The cover shuts the rear of a tool spindle and feeds coolant at 20 bar into its hollow tail, turning at 3,000 rpm. Depths count rearward from the face it bolts to, angles counter-clockwise as one looks rearward.

- That face: 39.98 mm bore for centring, free for 5.5 mm up to a bearing cup and widened to 44 mm at its mouth for a 40 x 1.5 mm O-ring; M4 threads on 26.5 mm radius at 90, 210 and 330 degrees; coolant port on 27 mm radius at -60 degrees, to be sealed by a 4 x 1.5 mm O-ring.
- Spindle: 28 mm lock nut down to 6.75; hard 12 mm tail from 7.5 to 23.5, open at its end.
- To be housed on the tail: a grease seal 12 x 22 x 5; a coolant slide ring 12 x 14 x 2 on a 1.8 mm O-ring; an 18.94 mm backing ring 2 thick with a 19 mm snap ring.

Coolant that leaks must never reach the grease. The spindle stays level, but the holder may stand at any turn about it. Seals are changed yearly. Stay within 40 mm depth. 300 a year.

All seals on the tail surround one axis, so the cover is turned from 42CrMo4 with every seal bore stepped down from the open side. The seals go in from there and come away with the cover.

A 39.94 mm spigot centres it. Inside follow 37 mm for the lock nut, 22 mm for the grease seal down to 13, 19 mm for backing ring and snap ring, and a 17 mm gland for the slide ring from 20 to 22.2. The chamber beyond receives the coolant.

Between the two seals, at depth 15, three 3 mm drains leave at 120 degrees. One always points downhill, so leakage runs out before it can press on the grease seal.

The feed is two straight 4.2 mm drillings: one down from the port, one across at 25.3 through the chamber, plugged at its mouth. That makes the cover 30 mm deep and 64 mm wide. The port's O-ring lies in a 7.2 mm recess, 1.15 deep. The M4 heads are sunk 7 mm. Blackening protects the outside.

The part in OpenSCAD (millimetres):

```openscad
// Rear cover. The face that bolts on is z = 0: depths run down from it, to -z, and the spigot stands up.

$fn = 96;
eps = 0.01;

BREAK = 0.5;  // chamfer of the rear edge and of the grease seal's seat
LEAD_IN = 0.3;  // chamfer at the spigot's end
TIGHT = 0.02;  // the centring bore is this much smaller than the bearing cup it holds
SLIP = 0.02;  // the spigot's play in its bore, on each side
GLAND_DEPTH = 1.15;
PORT_GLAND_D = 7.2;
REAR_BEARING_D = 40;  // cup of taper roller bearing 30203
REAR_SEAT_D = REAR_BEARING_D - TIGHT;
REAR_SEAL = [12, 22, 5];
COOLANT_SEAL = [12, 14, 2];
COVER_D = 64;
COVER_H = 30;
COVER_SPIGOT_L = 5;
COVER_SCREW_SUNK = 7;
COVER_SCREWS = [for (a = [90, 210, 330]) 26.5 * [cos(a), sin(a)]];
REAR_SEAL_DEPTH = 13;
DRAIN_DEPTH = 15;
BACKING_DEPTH = 20;
FEED_DEPTH = 25.3;
DRAIN_D = 3;
DRAIN_ANGLES = [30, 150, 270];  // one drain points downhill however the holder stands
COOLANT_GLAND_D = 17;
COOLANT_GLAND_W = 2.2;
BACKING_D = 19;
BACKING_RING_W = 2;
DUCT_D = 4.2;
OVERRUN = 2.5;
RISER_ANGLE = -60;
COVER_DUCT_R = 27;

PORT_TAP = [5, 7, 5.2];  // thread, its depth, mouth
M4_CLEAR = [4.5, 8];
SNAP_GROOVE_W = 1.1;
NUT_ROOM_DEPTH = REAR_SEAL_DEPTH - REAR_SEAL[2];

// Outlines are rows of diameter, z and chamfer.
COVER_OUTSIDE = [
    [COVER_D, -COVER_H, BREAK],
    [COVER_D, 0, 0.3],
    [REAR_SEAT_D - 2 * SLIP, 0, 0],
    [REAR_SEAT_D - 2 * SLIP, COVER_SPIGOT_L, LEAD_IN]
];
COVER_INSIDE = [
    [37, COVER_SPIGOT_L, 0.3],
    [37, -NUT_ROOM_DEPTH, 0],
    [REAR_SEAL[1], -NUT_ROOM_DEPTH, BREAK],
    [REAR_SEAL[1], -REAR_SEAL_DEPTH, 0],
    [BACKING_D, -REAR_SEAL_DEPTH, 0.3],
    [BACKING_D, -BACKING_DEPTH, 0],
    [COOLANT_GLAND_D, -BACKING_DEPTH, 0.2],
    [COOLANT_GLAND_D, -BACKING_DEPTH - COOLANT_GLAND_W, 0],
    [COOLANT_SEAL[0] + 0.4, -BACKING_DEPTH - COOLANT_GLAND_W, 0],
    [COOLANT_SEAL[0] + 0.4, -FEED_DEPTH - 2.2, 0],
    [0, -FEED_DEPTH - 2.2, 0],
    [0, -COVER_H, 0]
];

// The points of an outline with its chamfers worked in.
function chamfered(outline) =
    let (n = len(outline), points = [for (row = outline) [row[0] / 2, row[1]]])
    [for (i = [0 : n - 1])
        let (corner = points[i], size = outline[i][2])
        each size > 0
            ? [for (p = [points[(i + n - 1) % n], points[(i + 1) % n]])
                corner + size * (p - corner) / norm(p - corner)]
            : [corner]];

// Ring to cut out of the half section.
module groove(d1, d2, start, width) {
    translate([d1 / 2, start])
        square([(d2 - d1) / 2, width]);
}

// Counterbored hole that goes up from z = 0.
module counterbore_hole(d, bore_d, bore_depth, depth) {
    translate([0, 0, -eps]) {
        cylinder(d = d, h = depth + eps);
        cylinder(d = bore_d, h = bore_depth + eps);
    }
}

// Threaded hole with a 90 degree countersink, going up from z = 0.
module tapped(d, thread_depth, mouth) {
    translate([0, 0, -eps]) {
        cylinder(d = d, h = thread_depth + eps);
        cylinder(r1 = mouth / 2 + eps, r2 = 0, h = mouth / 2 + eps);
    }
}

module body() {
    rotate_extrude($fn = 180)
        difference() {
            polygon(chamfered(concat(COVER_OUTSIDE, COVER_INSIDE)));
            groove(BACKING_D - 1, BACKING_D + 0.8, BACKING_RING_W - BACKING_DEPTH, SNAP_GROOVE_W);
        }
}

module coolant_ducts() {
    rotate([0, 0, RISER_ANGLE]) {
        translate([COVER_DUCT_R, 0, 0])
            mirror([0, 0, 1])
                counterbore_hole(DUCT_D, PORT_GLAND_D, GLAND_DEPTH, FEED_DEPTH + OVERRUN);
        translate([-COVER_D / 2, 0, -FEED_DEPTH])
            rotate([0, 90, 0]) {
                tapped(PORT_TAP[0], PORT_TAP[1], PORT_TAP[2]);
                rotate([0, 0, 180 / $fn])
                    translate([0, 0, -eps])
                        cylinder(d = DUCT_D, h = COVER_D / 2 + COVER_DUCT_R + eps);
            }
    }
}

difference() {
    body();
    for (p = COVER_SCREWS)
        translate([p[0], p[1], -COVER_H])
            counterbore_hole(M4_CLEAR[0], M4_CLEAR[1], COVER_SCREW_SUNK, COVER_H + eps);
    coolant_ducts();
    for (a = DRAIN_ANGLES)
        rotate([0, 0, a])
            translate([0, 0, -DRAIN_DEPTH])
                rotate([0, 90, 0])
                    cylinder(d = DRAIN_D, h = COVER_D / 2 + eps);
}
```
